At each corner of a drone's frame, two beams meet an arm stub. One of these parts above and one below must join them rigidly.

Datum: where the beams' centrelines cross, at mid-height; x points out along the arm.

- Beams: 30 wide, 60 high, running back at 45 degrees to either side of -x. They start 22 mm from the datum, with M5 threads at 36 and 62 mm and a 12 mm hole at 49 mm, top and bottom.
- Stub: octagonal, 60 mm across flats, from x = 2 outward, with a 14 mm hole through it upright at x = 40.
- Leg fitting below: M6 bolts through everything at x = 14 and 50, y = ±38.
- Antenna post on some upper parts: M4 at x = 40, y = ±26, with an 8 mm lead hole down its middle.
- Leads and a hose leave inward by a 26 mm round port.
- Load: 640 N of lift, 810 mm out.
- 12,000 a year.

With 12,000 a year and a shape full of seats and bosses, this is a die casting in A380. It is symmetrical about the arm, so one die serves above and below at all four corners. Only the antenna threads are tapped afterwards.

A 4 mm deck lies on the beams and the stub. Its rim and bolt bosses stop 0.3 mm short of the split, so the M6 bolts squeeze the stub and beams before shell meets shell.

The lift makes 520 N m at the corner, or about 367 N m in each beam. Over 60 mm of height that is 6.1 kN to pass through each deck. Screws in clearance holes would slip, so an 11.9 mm spigot keys each beam and the 52 x 30 mm faces are bonded. On about 1,400 mm² of glue that is 4.4 MPa even without the key. A hollow spigot locates the stub and lets the antenna lead through.

CAD program (CadQuery, mm):

```python
"""Corner shell. Two of these, face to face, close round a stub and two beam ends, and key each by a spigot; z = 0 is the split."""

from math import radians, sqrt, tan
import cadquery as cq

DRAFT = 1
LEAST_DRAFT = 0.6
CLEAR = {3: 3.4, 4: 4.5, 5: 5.5, 6: 6.6, 8: 8.4}     # clearance holes
BOTH = (1, -1)
BEAM_AT = 205
BEAM_W = 30
BEAM_H = 60
BEAM_SHORT = 22
BEAM_BOLTS, BEAM_KEY_AT, BEAM_KEY = (36, 62), 49, 12
CORNER_R, CORNER_T, CORNER_GAP = BEAM_AT * sqrt(2), 4, 0.3
CORNER_OUT, CORNER_HALF, CORNER_REACH = 62, 46, 74
CORNER_BOLTS = [(x, 38 * side) for x in (14, 50) for side in BOTH]
HOSE_PORT = 26
PORT_BACK = -42
STUB_AF = 60
STUB_KEY = 14
POST_R = 330
POST_PITCH = 26
LEAD_HOLE = 8


def mirrored(points):
    """Half an outline, and its image in the x axis, closed."""
    return [*points, *[(x, -y) for x, y in reversed(points)], points[0]]


def on_beam(along, outward, side=1):
    """A point of the corner, given along one of its beams and across it."""
    return (outward - along) / sqrt(2), side * (outward + along) / sqrt(2)


def level(z):
    return cq.Workplane("XY", origin=(0, 0, z))


def beam_plane(side, z):
    """A workplane at height z with its x axis along a beam."""
    return cq.Workplane(cq.Plane((0, 0, z), (-1, side, 0), (0, 0, 1)))


def pins(d, start, end, draft, points):
    """Round pins from start to end, narrowing toward the end by the draft."""
    h = abs(end - start)
    pin = cq.Solid.makeCone(d / 2, d / 2 - h * tan(radians(draft)), h, dir=cq.Vector(0, 0, end - start))
    return level(start).pushPoints(points).eachpoint(lambda loc: pin.moved(loc), useLocalCoordinates=True)


POST_X = POST_R - CORNER_R
POST_SCREWS = [(POST_X, side * POST_PITCH) for side in BOTH]

deck, half = BEAM_H / 2, BEAM_W / 2
top = deck + CORNER_T

# The flank runs on past the edge of the beam, so that the two overlap
edge_x, edge_y = on_beam(34, half)
flank_end = (2 + 1.5 * (edge_x - 2), CORNER_HALF + 1.5 * (edge_y - CORNER_HALF))
body = (
    cq.Sketch()
    .polygon(mirrored([(CORNER_OUT, CORNER_HALF), (2, CORNER_HALF), flank_end]))
    .vertices(">Y or <Y")
    .fillet(6)
    .reset()
)
arm = cq.Sketch().rect(CORNER_REACH, BEAM_W).vertices().fillet(4).reset()
back = -on_beam(52, -half)[0]


def plan(height, draft):
    """The body and its back, without the arms, drafted away from the deck."""
    return (
        level(deck).placeSketch(body).extrude(height, taper=draft)
        .union(level(deck).center(-back / 2, 0).rect(back, 2 * deck).extrude(height, taper=draft))
    )


room = (
    cq.Sketch()
    .polygon(mirrored([
        (CORNER_OUT - 5, CORNER_HALF - 15),
        (CORNER_OUT - 15, CORNER_HALF - 5),
        (3, CORNER_HALF - 5),
        on_beam(30, 8),
    ]))
    .vertices(">X")
    .fillet(1.5)
    .reset()
    .vertices(cq.selectors.BoxSelector((2, -CORNER_HALF, -1), (4, CORNER_HALF, 1)))
    .fillet(3)
    .reset()
)
flat = STUB_AF / 2 * tan(radians(22.5))
seat = [(deck + 0.5, -1), (deck, flat), (flat, deck)]

# Walls, open at the top until the deck closes them
shell = (
    plan(CORNER_GAP - deck, DRAFT)
    .cut(level(0).placeSketch(room).extrude(deck + 1, taper=DRAFT))
    .cut(level(0).center(PORT_BACK / 2, 0).rect(-PORT_BACK, 48).extrude(deck + 1, taper=DRAFT))
    .union(
        level(deck).center(CORNER_BOLTS[0][0], 0)
        .rect(5, 2 * CORNER_HALF - 6)
        .extrude(CORNER_GAP + 4 - deck, taper=DRAFT)
    )
    .union(pins(14, deck, CORNER_GAP, DRAFT, CORNER_BOLTS))
    .cut(
        cq.Workplane("YZ", origin=(-1, 0, 0))
        .polyline([*seat, *[(-y, z) for y, z in reversed(seat)]])
        .close()
        .extrude(CORNER_OUT + 2)
    )
    .cut(cq.Workplane("YZ", origin=(-50, 0, 0)).circle(HOSE_PORT / 2).extrude(12))
)
slot_start, slot_end = BEAM_SHORT - 2, CORNER_REACH + 5
for side in BOTH:
    shell = shell.cut(
        beam_plane(side, 0)
        .center((slot_start + slot_end) / 2, 0)
        .rect(slot_end - slot_start, BEAM_W + 1.6)
        .extrude(deck + 1, taper=DRAFT)
    )

# Deck
cover = plan(CORNER_T, 3)
for side in BOTH:
    cover = cover.union(
        beam_plane(side, deck).center(CORNER_REACH / 2, 0).placeSketch(arm).extrude(CORNER_T, taper=3)
    )
shell = shell.union(cover)

# Bolt holes, keys and the post's spigot
beam_bolts = [on_beam(along, 0, side) for side in BOTH for along in BEAM_BOLTS]
beam_keys = [on_beam(BEAM_KEY_AT, 0, side) for side in BOTH]
post = [(POST_X, 0)]
result = (
    shell
    .cut(pins(CLEAR[6] + 0.7, 0, top, LEAST_DRAFT, CORNER_BOLTS))
    .cut(pins(CLEAR[5] + 0.2, deck, top, 2, beam_bolts))
    .union(pins(BEAM_KEY - 0.1, deck, deck - 4, DRAFT, beam_keys))
    .cut(pins(BEAM_KEY - 6, top, deck - 1, 3, beam_keys))
    .union(pins(STUB_KEY - 0.2, deck + 0.5, deck - 2.5, 2, post))
    .cut(pins(LEAD_HOLE + 0.4, deck - 2.5, top, 2, post))
    .cut(level(deck).pushPoints(POST_SCREWS).circle(4 / 2).extrude(CORNER_T))
)
```
